Each side of a robot's head carries a softly lit round ear, 300 a year in all.

Datum: centre of the flat seat on the head, outward positive.
- The seat is a round recess, 90.6 mm across.
- Two M3 screws come from inside the head, 34 mm to each side of the centre, and stand out 5 mm.
- A light board, 38 mm across, lies on the seat with its face 4 mm out. Its twelve small LEDs give 0.93 W at full white.
- The light should spread over the whole ear, with no separate lamp visible from outside.
- Guests may touch it and knock against it. No screw may show.

The ear is both lampshade and bumper, so I want a translucent dome that is thin, but not fragile. Powder-printed PA12, left natural, scatters light by itself and needs no paint or tool.

It is 90 mm across, 0.3 mm clear of the recess all round. The first 8 mm are straight, to sit in the head; from there a quarter ellipse closes it at 40 mm. That height keeps the crown about 34 mm from the board's face, which gives the LEDs room to blend. The wall is 2 mm throughout.

Two 9 mm posts stand inside at the screws' places, with M3 heat-set inserts in their feet. They lie well outside the 38 mm board. The screws' 5 mm ends fit in holes that run right through the posts, and no screw shows from outside.

Posts that ran right up into the dome, 21 to 30 mm from the seat, would show once the ear is lit, as two dim patches about 9 mm across. So they end 6 mm above the seat, each joined to the side wall by a lug at its foot, 3 mm thick and 20 mm wide. Light from the board's far edge passes over a post and meets the wall behind it 7 mm from the seat, still in the straight part; behind a post 9 mm high it would be 10 mm.

The model, in CadQuery:

```python
"""Ear."""

import cadquery as cq

INSERT_L = {3: 4, 4: 6}  # heat-set inserts, in a hole of d + 1
EAR_D = 90
EAR_X = 100
EAR_TIP = 140
EAR_WALL = 2
EAR_SCREWS = [(-34, 0), (34, 0)]
EAR_POST_H = 6  # just clears the screw's tip, and keeps the post's shadow off the dome
EAR_LUG, EAR_LUG_T = 20, 3  # joins each post to the side wall, below the light board's face


def pegs(points, d, height):
    """Cylinders that stand on the XY plane."""
    return cq.Workplane("XY").pushPoints(points).circle(d / 2).extrude(height)


def insert_seats(points, d):
    """The seat of a heat-set insert, and room for the screw's tip behind it."""
    return pegs(points, d + 1, INSERT_L[d]).union(pegs(points, d + 0.2, INSERT_L[d] + 3))


def ear_dome(wall):
    radius, height, collar = EAR_D / 2 - wall, EAR_TIP - EAR_X - wall, 8
    return (
        cq.Workplane("XZ")
        .moveTo(radius, collar)
        .ellipseArc(radius, height - collar, angle1=0, angle2=90)
        .lineTo(0, 0)
        .lineTo(radius, 0)
        .close()
        .revolve(360, (0, 0, 0), (0, 1, 0))
    )


lugs = cq.Workplane("XY").pushPoints(EAR_SCREWS).rect(EAR_LUG, EAR_LUG).extrude(EAR_LUG_T)
cavity = ear_dome(EAR_WALL).cut(pegs(EAR_SCREWS, 9, EAR_POST_H)).cut(lugs)

ear = ear_dome(0).cut(cavity).cut(insert_seats(EAR_SCREWS, 3))

result = ear
```
